- One of two facing sheets that hold a polished wafer, 101 mm across and 0.5 mm thick, at the middle of a closed box. It is the only thing that touches that face.
- The wafer must be visible through it.
- Datum: wafer centre, mm.
- Bonds to a hoop with a flat top 2.4 wide. The hoop's outer edge lies 2.5 inside this outline (x/y/radius, mirrored about x = 0): 0/−58/24, 16/−65.5/24, 65.5/−65.5/15.5, 65.5/61/15.5, 33/61/16, 23/65.5/16.
- Runs over a rib whose inner edge is 6.5 inside the same outline. The crest is 0.1 below the box's joint; the sheet must stand proud of the joint.
- Held taut at 0.5 N/mm.
- Air freight: pressure changes, −10 to 50 °C.
- Yearly need: 6,000.

The sheet must be soft, clear and able to stay taut while the wafer pushes it aside. Polyurethane film does this.

At 0.2 mm thick it stands 0.1 mm above the joint, so the two sheets meet before the box's rims do. The tension gives 0.5 / 0.2 = 2.5 MPa in the film.

It is stretched as an uncut web, bonded to the hoop and only then trimmed by a steel rule. Cut first, it would leave the clamps nothing to grip. The finished edge follows the hoop's outer edge, which uses the full 2.4 mm for the bond.

Pressure changes in flight could push the sheet off the wafer or against it. Two 3 mm holes at x ±51, y −51 let the air through. They lie inside the rib, in the front corners, and their edges are 20 mm from the wafer's rim.

The model, in build123d:

```python
"""Membrane. Gloss film without slip wax, which clings to the wafer. It is glued to its seated frame as an uncut web at 0.5 N/mm,
and trimmed afterwards. The lips hold the two films together and the wafer parts them: each presses on it with 2.7 N.
The frame is the brief's hoop, the lip its rib, and the collar the wall of the box that has the brief's outline.
z = 0 is the face on the wafer, 0.25 from the wafer's centre, and z points away from the wafer. The film is drawn flat;
in the box it rises 0.35 from the frame to the lip's crest."""

from math import radians, tan
from build123d import *

WAFER_T = 0.5
DRAFT = 1
LEAN = tan(radians(DRAFT))
COLLAR = 131
COLLAR_R = 15.5
COLLAR_H, SHOULDER_T = 7, 3  # low and stout, against the film's pull
STEP, STEP_X, STEP_RUN, STEP_R = 4.5, 23, 10, 16  # the collar steps in at the hinges
SCOOP, SCOOP_X, SCOOP_R = 7.5, 16, 24  # and curves in behind the latch
SEAT_H = COLLAR_H - SHOULDER_T
FILM_T = 0.2  # as stretched
VENT_D, VENTS = 3, ((-51, -51), (51, -51))  # two holes keep the air pressure alike on both sides of a film
LIP_INSET = 4.8
FRAME_T = 2.4  # it leaves a gap to the collar, for the trimming rule and for a pick
FRAME_GRIP = 0.05  # a side, on the lip; the film's pull then clamps it there
FRAME_INSET = LIP_INSET + FRAME_GRIP - FRAME_T
FRAME_H = SEAT_H - FILM_T - WAFER_T / 2  # lower than the crest, so that neither frame nor glue can hold the box open


def collar_outline(inset=0):
    """The collar's plan, which the frame and the film follow further in."""
    half = COLLAR / 2
    right = [(SCOOP_X, -half, SCOOP_R), (half, -half, COLLAR_R), (half, half - STEP, COLLAR_R),
             (STEP_X + STEP_RUN, half - STEP, STEP_R), (STEP_X, half, STEP_R)]
    corners = [(0, SCOOP - half, SCOOP_R), *right, *[(-x, y, r) for x, y, r in reversed(right)]]
    with BuildSketch() as outline:
        Polygon(*[(x, y) for x, y, _ in corners], align=None)
        for x, y, r in corners:
            fillet(outline.vertices().sort_by_distance((x, y, 0))[0], r)
        if inset:
            offset(amount=-inset)
    return outline.sketch


def film_outline():
    return collar_outline(FRAME_INSET + FRAME_H * LEAN)  # the edge of the frame's top face


with BuildPart() as membrane:
    extrude(film_outline(), FILM_T)
    with Locations(*VENTS):
        Hole(VENT_D / 2)

result = membrane.part
```
